This is the upper shell of a robot vacuum cleaner's front bumper, which meets furniture with 3.56 kg at up to 0.5 m/s and gives way by 4.5 mm. From the robot's centre and the floor: below it sits a 3 mm window, 42 to 67 mm up, of 175 mm radius about a point 4 mm behind the centre, tucking in at both ends to 85 mm radius and ending 26 mm ahead; a lower strip sends up five 2.2 mm screws a side, 32 mm up, four at 170.2 mm radius about that point, 34.7, 48.9, 67.7 and 82.5° from crosswise, and one 164 mm out and 21 mm ahead, beyond the window; at the first four, grooves in the window leave room for 5.9 × 6.9 mm. A 19 mm lens with a spigot 15 mm wide and 3 mm long stands 158 mm ahead, 84 mm up, and the shell slides over a ledge 77 mm up, toward a wall of 145 mm radius, which has a notch of 11.6 mm radius along the lens's path; the body's side skirts start 4.5 mm behind the centre; 500,000 a year.

A hit brings ½ × 3.56 × 0.5² = 0.45 J, so I mould the shell in PC-ABS for toughness. Everything on it is drawn up or down, and the tool parts along the window's top edge.

The wall slopes inward from the window, 3.8 mm thick there and 1.9 mm at the bend, into a 2 mm flange that runs 0.2 mm above the ledge. The flange ends at 150 mm radius: pushed in by 4.5 mm, it still clears the wall by 0.5 mm. The shell's ends stop at least 2.3 mm ahead of the centre; pushed in, they clear the side skirts by 2.3 + 4.5 - 4.5 = 2.3 mm.

Ten posts of 5.4 × 6.4 mm hang down and meet the screws 32 mm over the floor: eight behind the window, in its grooves, and one at each end, joined to the pillar there. The screws thus clamp the window between shell and strip, and none shows on its face. Their pilot holes are 1.8 mm wide and 9 mm deep. A pillar about 3 mm thick closes each end beyond the window.

The lens stands on a 22 mm ring with a 3 mm floor; its spigot enters a hole with 0.08 mm of room for glue. The ring reaches back past the flange, to 147 mm; pushed in, it enters the wall's notch with 0.7 mm to spare.

The model, in build123d:

```python
"""Upper shell of the bumper. The origin is on the robot's upright axis, +y is ahead, and z runs down to the floor at 92: a height over the floor is 92 - z."""

import math
from build123d import *

DRAFT = 0.6
SMALL_PILOT = 1.8
GLUE_GAP = 0.08
SIDES = (1, -1)
RIM_Z = 13
BUMPER_R, BUMPER_CENTRE_Y, TUCK_R, TUCK_FROM, BUMPER_END_Y, BUMPER_INNER_R = 175, -4, 85, 20.4, 3, 150
BAND_Z = (25, 50)
STRIP_SCREW_IN, STRIP_SCREW_ANGLES, STRIP_END_ANGLE, POST_Z = 4.8, (82.5, 67.7, 48.9, 34.7), -4.6, 60
TURRET_Y, TURRET_D, TURRET_SEAT_Z = 158, 19, 8


def polar(r, angle, about=(0, 0)):
    return about[0] + r * math.cos(math.radians(angle)), about[1] + r * math.sin(math.radians(angle))


def pairs(*points):
    """Each point on the left and on the right."""
    return [(s * p[0], *p[1:]) for p in points for s in SIDES]


def sheet_of(edges):
    face = Face(Wire(edges))
    return Sketch([face if face.normal_at().Z > 0 else -face])


def poly(*corners):
    """A polygon; a third number rounds its corner."""
    points = [Vector(*c[:2]) for c in corners]
    runs = []
    for k, (p, c) in enumerate(zip(points, corners)):
        if len(c) < 3 or not c[2]:
            runs.append([p])
            continue
        back, on = (points[k - 1] - p).normalized(), (points[(k + 1) % len(points)] - p).normalized()
        half = math.radians(back.get_angle(on)) / 2
        reach = c[2] / math.tan(half)
        runs.append([p + back * reach, p + (back + on).normalized() * (c[2] / math.sin(half) - c[2]), p + on * reach])
    edges = []
    for run, following in zip(runs, runs[1:] + runs[:1]):
        if len(run) == 3:
            edges.append(Edge.make_three_point_arc(*run))
        if (run[-1] - following[0]).length > 1e-6:
            edges.append(Edge.make_line(run[-1], following[0]))
    return sheet_of(edges)


def rect(u0, u1, v0, v1, r=0):
    return poly((u0, v0, r), (u1, v0, r), (u1, v1, r), (u0, v1, r))


def oblong(w, h, at=(0, 0), r=0, turn=0):
    return Pos(*at) * Rot(0, 0, turn) * rect(-w / 2, w / 2, -h / 2, h / 2, r)


def disc(d, *centres):
    return Sketch([Face(Wire.make_circle(d / 2, Plane((*c, 0)))) for c in centres or [(0, 0)]])


def union(sketches):
    first, *rest = sketches
    return first + rest if rest else first


def mirrored(sketch):
    """The sketch and its mirror image across x = 0."""
    return sketch + Sketch([f if f.normal_at().Z > 0 else -f for f in sketch.mirror(Plane.YZ).faces()])


AXES = {"Z": (Plane.XY, Vector(0, 0, 1)), "X": (Plane.YZ, Vector(1, 0, 0)), "Y": (Plane.XZ, Vector(0, 1, 0))}


def prism(sketch, start, end, axis="Z", draft=DRAFT):
    """The sketch extruded: true at start, and narrowing by the draft toward end."""
    plane, way = AXES[axis]
    solids = []
    for face in sketch.faces():
        solid = Solid.extrude(Pos(way * start) * plane.location * face, way * (end - start))
        if draft:
            flanks = [f for f in solid.faces() if abs(f.normal_at().dot(way)) < 0.5]
            solid = solid.draft(flanks, Plane(way * start, z_dir=way * (end - start)), draft)
        solids.append(solid)
    return Part(solids)


def turned(section, start=0, end=360, about=(0, 0)):
    """An (r, z) section revolved about an upright axis."""
    return Part([Solid.revolve(Pos(*about) * Rot(0, 0, start) * Plane.XZ.location * f, end - start, Axis((*about, 0), (0, 0, 1))) for f in section.faces()])


def pocket(sketch, mouth, floor, axis="Z", draft=DRAFT):
    cut(prism(sketch, mouth, floor, axis, draft))


def pierce(sketch, start, end, axis="Z"):
    pocket(sketch, start, end, axis, 0)


def join(*shapes):
    add([s for shape in shapes for s in shape.solids()])


def cut(*shapes):
    add([s for shape in shapes for s in shape.solids()], mode=Mode.SUBTRACT)


def common(a, b):
    return Part((a & b).solids())


BUMPER_CENTRE = (0, BUMPER_CENTRE_Y)
TUCK_CENTRE = polar(BUMPER_R - TUCK_R, TUCK_FROM, BUMPER_CENTRE)
STRIP_POSTS = [(*polar(BUMPER_R - STRIP_SCREW_IN, a, BUMPER_CENTRE), a) for a in STRIP_SCREW_ANGLES] + [(*polar(TUCK_R - STRIP_SCREW_IN, STRIP_END_ANGLE, TUCK_CENTRE), STRIP_END_ANGLE)]
STRIP_SCREWS = pairs(*[p[:2] for p in STRIP_POSTS])


def behind(r, section):
    return poly(*[(r - c[0], *c[1:]) for c in section])


def tucks(section, start, end):
    return [turned(behind(TUCK_R, section), start, end, TUCK_CENTRE), turned(behind(TUCK_R, section), 180 - end, 180 - start, (-TUCK_CENTRE[0], TUCK_CENTRE[1]))]


def round_bumper(section, end=-18):
    """A section of (depth behind the outer face, z, radius) carried round the bumper and its tucked ends."""
    return turned(behind(BUMPER_R, section), TUCK_FROM, 180 - TUCK_FROM, BUMPER_CENTRE) + tucks(section, end, TUCK_FROM)


def bumper_room(inset):
    return round_bumper([(0.3 + inset, BAND_Z[0]), (14 + 0.4 * inset, RIM_Z - 0.2 + inset), (40, RIM_Z - 0.2 + inset), (40, 90), (0.3 + inset, 90)], -30)


def post_plan(grow=0):
    return mirrored(union([oblong(5.4 + 2 * grow, 6.4 + 2 * grow, p[:2], 2.4, p[2]) for p in STRIP_POSTS]))


low, high = BAND_Z
lip, turret = RIM_Z - 0.2, (0, TURRET_Y)
with BuildPart() as part:
    join(round_bumper([(0.2, low), (0.25, low - 1.2, 1.5), (14, lip, 6), (28, lip), (28, lip + 2), (15.4, lip + 2), (4.8, low)]))
    pierce(disc(2 * BUMPER_INNER_R), 0, 90)
    # End pillars of the window
    join(*tucks([(0.2, low), (3.6, low), (3.2, high), (0.45, high)], -18, -1))
    pocket(rect(-200, 200, -50, BUMPER_END_Y), 90, 0, draft=DRAFT)
    # Posts for the strip's screws
    join(common(prism(post_plan(), 17, POST_Z), bumper_room(1)))
    pocket(disc(SMALL_PILOT, *STRIP_SCREWS), POST_Z, POST_Z - 9)
    # Seat of the lens
    join(prism(disc(TURRET_D + 3, turret), low - 1, TURRET_SEAT_Z) - bumper_room(1) - prism(rect(-20, 20, 100, BUMPER_INNER_R + 10), lip + 2, 30, draft=0))
    pocket(disc(TURRET_D - 1, turret), low + 1, TURRET_SEAT_Z + 3)
    pierce(disc(15 + GLUE_GAP, turret), 0, 20)

result = part.part
```
